A drone's spray hose enters the rear end of a straight lance and runs through it to the nozzle.

The part guides the hose at that entry, so that it does not rub on the sawn end of the lance.
- Lance: round aluminium tube, 16 mm outside, 14 mm bore, cut square.
- Hose: 8 mm outside, soft polyurethane, on the lance's axis. It curves away behind the lance.
- For service the hose is drawn through from the front while this part stays in place.
- Vibration and water are constant; the side load is only the hose's own stiffness.
- The part must not stand out beyond the lance's 16 mm diameter.

Quantity: 200 a year.

The hose has to slide but stay central, so I make a plain flanged sleeve with an 8.5 mm bore, 0.5 mm over the hose.

Its spigot is 13.7 mm across and 10 mm long. That leaves 0.3 mm in the raw tube for adhesive, and no screw points into the hose's path. The flange is 16 mm across and 3 mm thick: it covers the sawn edge, sets the depth and stays flush with the lance. A small chamfer leads the spigot in.

The sleeve is turned and drilled from 6061-T6 bar in one chucking, so bore and spigot are concentric. The flange faces outward, where the tool reaches the bore's rear mouth, and the sleeve is parted off at the spigot's end. At 200 a year a mould would not pay. Tumbling takes the sharpness off the edges, and anodising protects the sleeve in the wet.

Tumbling is not enough at the bore's rear mouth. It breaks a square corner by only a tenth or two, and the soft hose, which bends away there, would chafe on it under constant vibration. So the mouth has a turned radius of 2 mm; that leaves 1.75 mm of flat face round it.

The part in CadQuery (millimetres):

```python
"""Tail bush. Guides the hose into the lance; z points out of the lance, from its end."""

import cadquery as cq

SPIGOT_GAP = 0.3
TUBE_WALL = 1
LANCE_D = 16
SPIGOT_D = LANCE_D - 2 * TUBE_WALL - SPIGOT_GAP
TAIL_BUSH = (3, 10, 8.5)
MOUTH_R = 2  # at the bore's rear mouth, where the hose bends away

bush = (
    cq.Workplane("XY")
    .circle(LANCE_D / 2)
    .extrude(TAIL_BUSH[0])
    .faces("<Z")
    .workplane()
    .circle(SPIGOT_D / 2)
    .extrude(TAIL_BUSH[1])
    .faces("<Z")
    .edges()
    .chamfer(0.5)
    .faces(">Z")
    .workplane()
    .hole(TAIL_BUSH[2])
    .faces(">Z")
    .edges(cq.selectors.RadiusNthSelector(0))
    .fillet(MOUTH_R)
)

result = bush
```
